Between the spinning bladed discs of a turbo pump stand rings of fixed vanes, which pass gas down and hinder its return. The rotor is balanced as a whole and may not be taken apart, so the vanes must go in round it.
- Heights are above the top of the disc below. The blades of the next disc begin at 5 mm. Between them runs a hub 20 mm across.
- The rotor turns clockwise seen from above, with the upper edge of each blade ahead. Blade tips reach 65 mm across.
- The rim rests at 1 mm on a spacer, 66 mm inside and 69 mm outside. The next spacer clamps it from above, leaving 0.5 mm for it, and surrounds it with a skirt 69.1 mm inside.
- Keep 0.7 mm or more from all blades.
- A spring clamps the stack with 110 N.
- High vacuum.
- Six rings to a pump and 300 pumps a year: 1,800 rings.

A closed ring cannot pass the discs, so each ring is two equal halves pushed in from the sides. At 3,600 a year I want no milling. Each half is lasered from 0.5 mm 5052-H32 sheet, and its 14 vanes are raised over a mandrel. This alloy takes the bend, which has an inside radius of 0.5 mm.

The vanes stand at 30° and lean against the rotor blades, so gas thrown down and clockwise finds open channels. They run from radius 17.5 to 32 mm. Their highest corner is 3.2 mm above the underside, which leaves 0.8 mm to the blades above and 1 mm to the disc below. Webs about 1 mm wide stay between the windows and carry the vanes.

The eye has a radius of 14 mm and clears the hub by 4 mm. The outer radius of 34.4 mm leaves 0.15 mm inside the skirt. Each half stops 0.15 mm short of the centre line, which leaves 0.3 mm between the two.

The part in FreeCAD (millimetres):

```python
"""Stator half; z = 0 is its underside, 1 mm above the top of the disc below."""

import math

import FreeCAD as App
import Part
from FreeCAD import Vector

NEST_R = 34.5
VANE_T = 0.5
VANES, VANE_ANGLE, VANE_R, VANE_WEB, VANE_SLIT, EYE_R = 14, 30, (17.5, 32), 1, 0.5, 14  # to a half
VANE_PITCH = 175 / VANES
VANE_TURNS = [4.5 + VANE_PITCH * k for k in range(VANES)]

O, X, Z = Vector(0, 0, 0), Vector(1, 0, 0), Vector(0, 0, 1)


def polygon(*points):
    points = [Vector(*p) for p in points]
    return Part.Face(Part.makePolygon(points + points[:1]))


near, far = VANE_R
edge = lambda x: x * math.tan(math.radians(VANE_PITCH)) - VANE_WEB  # of a window, from its vane's root
bend = math.radians(VANE_ANGLE) * 1.38 * VANE_T

axis = Vector(0, 0, 2 * VANE_T)
root = Part.makeBox(far - near, VANE_T, VANE_T, Vector(near, -VANE_T, 0))
curve = polygon((near, 0, 0), (far, 0, 0), (far, 0, VANE_T), (near, 0, VANE_T)).revolve(axis, X, VANE_ANGLE)
blade = polygon(
    (near, 0, 0), (far, 0, 0), (far, edge(far) - VANE_SLIT - bend, 0), (near, edge(near) - VANE_SLIT - bend, 0)
).extrude(Vector(0, 0, VANE_T))
blade.rotate(axis, X, VANE_ANGLE)
vane = root.fuse([curve, blade]).removeSplitter()

part = Part.makeCylinder(NEST_R - 0.1, VANE_T).cut(Part.makeCylinder(EYE_R, VANE_T))
part = part.common(Part.makeBox(2 * NEST_R, NEST_R, VANE_T, Vector(-NEST_R, 0.15, 0)))
a, b = near - VANE_SLIT, far + VANE_SLIT
window = polygon((a, -0.3, -1), (b, -0.3, -1), (b, edge(b), -1), (a, edge(a), -1)).extrude(Vector(0, 0, VANE_T + 2))
part = part.cut([window.rotated(O, Z, turn) for turn in VANE_TURNS])
part = part.fuse([vane.rotated(O, Z, turn) for turn in VANE_TURNS])

result = part.removeSplitter()
Part.show(result)
```
